- Cover over the battery and electronics of a field robot, under a lid that is lifted off for service.
- Datum: robot's middle plane, rear face, ground (x, y, z).
- Side plates: outer faces x ±120; they end at z 248 from y 80 to 425.5.
- Strips inside them, faces at x ±117: M3 threads at y 86, z 300, 319 and 338. Lower strips with the same faces stand behind the seam from y 94 to 421, up to z 260.
- Rear wall: front face y 78.5, with 3 mm foam to be squeezed to 2.
- Deck: top z 305, M4 threads at (±102, 436); a lip, front face y 425, stands up to z 319.
- Lid: underside z 357.8, about 1 kg, held by eight magnets 15 × 2 at x ±30 and ±90, y 101 and 406, with a foam seal.
- An electronics shelf 206 × 203 and a battery 168 × 260 pass through the top. The battery stands at y 85 to 345, with lower units ahead of it.
- Two 5 mm camera leads enter each side at y 387, z 288; one clip stud at left, y 160, z 278.
- Dripping water. 40 a year.

Nothing heavy rests on the hood; it must shed water and leave a wide opening. I fold it from one 1.5 mm sheet of DC01, which takes tight bends, and powder-coat it.

- The top lies at z 355.8, so the 2 mm magnets stop the lid and set the squeeze of its foam.
- The opening is 214 × 283, enough for shelf and battery. The battery stands 27 under the rear band, so it is lifted clear of the units ahead and moved forward before it comes out. The opening leaves a rim of 12 at the sides for the foam, and wider bands in front and behind for the magnets.
- The sides run down to z 249 and stand 0.5 off the strips. Slotted shims at the screws take up that play, so folding errors don't strain the sheet.
- The sides end 1 above the side plates' edges. With no gap, one folded slightly long would hold the foot off the deck. The lower strips stand behind the seam and reach 11 above it.
- The rear face, at y 80.5, gives the foam its 2 mm.
- The front wall stands 0.5 ahead of the deck's lip, then turns forward into a foot on the deck. Water that creeps under the foot meets the lip.
- Folding leaves all four corners open, the front ones by 0.5 down the wall, and water would creep in there. I fill them with seam sealant after coating and wipe it flush, so that it clears the deck's lip and the rear foam lies flat.
- An 18 mm hole on each side takes a split grommet for the leads.

The model, in FreeCAD:

```python
"""Hood."""

import FreeCAD as App
import Part
from FreeCAD import Vector

CLEAR = {2: 2.4, 2.5: 2.9, 3: 3.4, 4: 4.5, 5: 5.5, 6: 6.6, 8: 9}
PLAY = 0.5  # between folded pieces that nest; at their screws a slotted shim, picked to suit, takes it up
half_w = 120
side_t = 3
inner_w = half_w - side_t
panel_z = 347
hood_y0, hood_y1, hood_z, hood_t = 80, 427, 248, 1.5
hood_gap = 1  # between the side plates' edges and the hood's sides, for folding errors
lid_z = 359
lid_t = 1.2
magnet_t = 2
hood_top, hood_half = lid_z - lid_t - magnet_t, inner_w + PLAY + hood_t
deck_z = 305
rail_x = 102
hood_screws = [(86, 338), (86, 319), (86, 300)]
hood_feet = [(side * rail_x, hood_y1 + 9) for side in (-1, 1)]
hood_stud = (160, 278)  # on the left; it holds a cable clip
hood_grommet = (387, 288)
grommet_d = 18
hatch_half, hatch_y0, hatch_y1 = 107, 112, 395  # battery and electronics shelf pass through it
X, Y, Z = Vector(1, 0, 0), Vector(0, 1, 0), Vector(0, 0, 1)


def outline(corners, along):
    """A plate with the given corners, extruded by the vector along."""
    return Part.Face(Part.makePolygon(corners + corners[:1])).extrude(along)


def upright(shape):
    return [e for e in shape.Edges if abs(e.tangentAt(e.FirstParameter).z) > 0.9]


def bend(start, end, a, b, t, r=None):
    """A square bend along the outer corner from start to end, between flats that leave it toward a and b."""
    r = r or t
    centre = start + (a + b) * (r + t)
    middle = (a + b).normalize()
    outer = [centre - d * (r + t) for d in (a, middle, b)]
    inner = [centre - d * r for d in (b, middle, a)]
    section = Part.Wire([
        Part.Arc(*outer).toShape(),
        Part.LineSegment(outer[2], inner[0]).toShape(),
        Part.Arc(*inner).toShape(),
        Part.LineSegment(inner[2], outer[0]).toShape(),
    ])
    return Part.Face(section).extrude(end - start)


half, back = hood_half, 2 * hood_t
edge, turn, rear, front = half - back, hood_top - back, hood_y0 + PLAY, hood_y1 - hood_t - PLAY
y0, y1 = rear + back, hood_y1 - back

# its open corners are filled with seam sealant after coating
top = Part.makeBox(2 * edge, y1 - y0, hood_t, Vector(-edge, y0, hood_top - hood_t))
hatch = Part.makeBox(2 * hatch_half, hatch_y1 - hatch_y0, 3 * hood_t, Vector(-hatch_half, hatch_y0, hood_top - 2 * hood_t))
hatch = hatch.makeFillet(6, upright(hatch))
pieces = [top.cut(hatch)]

for side in (-1, 1):
    x = side * half
    inward = X * -side
    pieces.append(bend(Vector(x, y0 + 1, hood_top), Vector(x, y1 - 1, hood_top), inward, -Z, hood_t))
    corners = [(y0 + 1, turn), (y0 + 1, turn - 2), (rear, turn - 2), (rear, hood_z + hood_gap), (front, hood_z + hood_gap), (front, turn - 2), (y1 - 1, turn - 2), (y1 - 1, turn)]
    plate = outline([Vector(x, y, z) for y, z in corners], inward * hood_t)
    holes = [(CLEAR[3], spot) for spot in hood_screws] + [(grommet_d, hood_grommet)]
    if side < 0:
        holes.append((4, hood_stud))
    for d, (y, z) in holes:
        plate = plate.cut(Part.makeCylinder(d / 2, hood_t, Vector(x, y, z), inward))
    pieces.append(plate)

pieces.append(bend(Vector(1 - edge, rear, hood_top), Vector(edge - 1, rear, hood_top), Y, -Z, hood_t))
pieces.append(Part.makeBox(2 * (edge - 1), hood_t, turn - (panel_z - 3), Vector(1 - edge, rear, panel_z - 3)))

pieces.append(bend(Vector(1 - edge, hood_y1, hood_top), Vector(edge - 1, hood_y1, hood_top), -Y, -Z, hood_t))
corners = [(1 - edge, turn), (1 - edge, turn - 2), (-half, turn - 2), (-half, deck_z + back), (half, deck_z + back), (half, turn - 2), (edge - 1, turn - 2), (edge - 1, turn)]
pieces.append(outline([Vector(x, hood_y1, z) for x, z in corners], Y * -hood_t))

pieces.append(bend(Vector(-half, hood_y1 - hood_t, deck_z), Vector(half, hood_y1 - hood_t, deck_z), Y, Z, hood_t))
flange = Part.makeBox(2 * half, 15 - hood_t, hood_t, Vector(-half, hood_y1 + hood_t, deck_z))
flange = flange.makeFillet(3, [e for e in upright(flange) if e.CenterOfMass.y > hood_y1 + 14])
for x, y in hood_feet:
    flange = flange.cut(Part.makeCylinder(CLEAR[4] / 2, hood_t, Vector(x, y, deck_z)))
pieces.append(flange)

result = pieces[0].multiFuse(pieces[1:]).removeSplitter()
Part.show(result)
```
